A heating unit of about 2 kg is lifted 24 mm by a lead screw to press a sample plate against a hot cover. Design the plate that joins the unit to the screw's nut and to two guides. Datum: screw axis at the plate's underside; x to the rear, y left, in mm.

- Nut: flange 22 x 3.5 against the underside, with M3 threads at (±8, 0). Its 10.2 body rises 10.
- Guide bushes: outside 16.04, pressed in at (0, ±90), running on 10 mm pillars. The right bore is round; the left one is a slot, 11.2 long in y.
- Heat sink: 128 x 160, standing on feet that run along x at y ±64 to ±80, with M4 threads at (±45, ±74).
- Two inductive sensors on the right wall find the plate at the bottom and top of its travel. Their tips are at y -103, level with z 3 and 27, and sense metal within 1.5.
- Walls at y ±105.
- Thrust: up to 200 N. The sink may reach 85 °C.
- Make 1,200 a year.

Thrust enters at the middle and leaves through the sink's feet, so the carriage works as a short beam. It is milled from 6 mm 6061-T6. With 100 N a side acting at the sink's screws, the stress through the nut's holes is 100 x 74 / (110 x 6² / 6) = 11 MPa.

The plan follows the sink's 128 x 160 mm, with a 30 mm wide arm at each side for the bushes. The arms make it 204 mm long. That puts the right end 1 mm from the sensor tips, inside their 1.5 mm range, and 3 mm from the walls. The sensors need no separate flag.

The nut's flange pushes on the underside, so its two screws do not carry the lifting force. Its bore is 10.8 mm for a 10.2 mm body: the guides set the carriage's place, and the nut can settle on its screw before it is tightened.

The 16 mm bush holes are placed within 0.05 mm. From 20 to 85 °C the plate grows by 180 x 0.0000236 x 65 = 0.28 mm between them, which would jam two round bushes; the left bush's slot leaves its pillar 0.6 mm each way. Four 4.5 mm holes take the sink's screws from below.

The part in OpenSCAD (millimetres):

```openscad
// Carriage.

$fn = 96;

PILLAR_Y = 90;
BUSH_D = 16;
CARRIAGE_T = 6;
NUT_HOLES = 16;
NUT_BORE = 10.8;
SINK_L = 128;
SINK_W = 160;
CORNER_R = 9;

module grid(dx, dy, nx = 2, ny = 2) {
    for (i = [0 : nx - 1], j = [0 : ny - 1])
        translate([dx * (i - (nx - 1) / 2), dy * (j - (ny - 1) / 2)])
            children();
}

// Rounds the outer corners, then the inner ones.
module fillet(r) {
    offset(r = -r) offset(delta = r)
        offset(r = r) offset(delta = -r)
            children();
}

module plan() {
    fillet(CORNER_R) {
        square([SINK_L, SINK_W], center = true);
        square([30, 2 * PILLAR_Y + 24], center = true);
    }
}

module carriage() {
    linear_extrude(height = CARRIAGE_T)
        difference() {
            plan();
            grid(0, 2 * PILLAR_Y, 1) circle(d = BUSH_D);
            circle(d = NUT_BORE);
            grid(NUT_HOLES, 0, 2, 1) circle(d = 3.4);  // nut screws
            grid(90, 148) circle(d = 4.5);  // sink screws
        }
}

carriage();
```
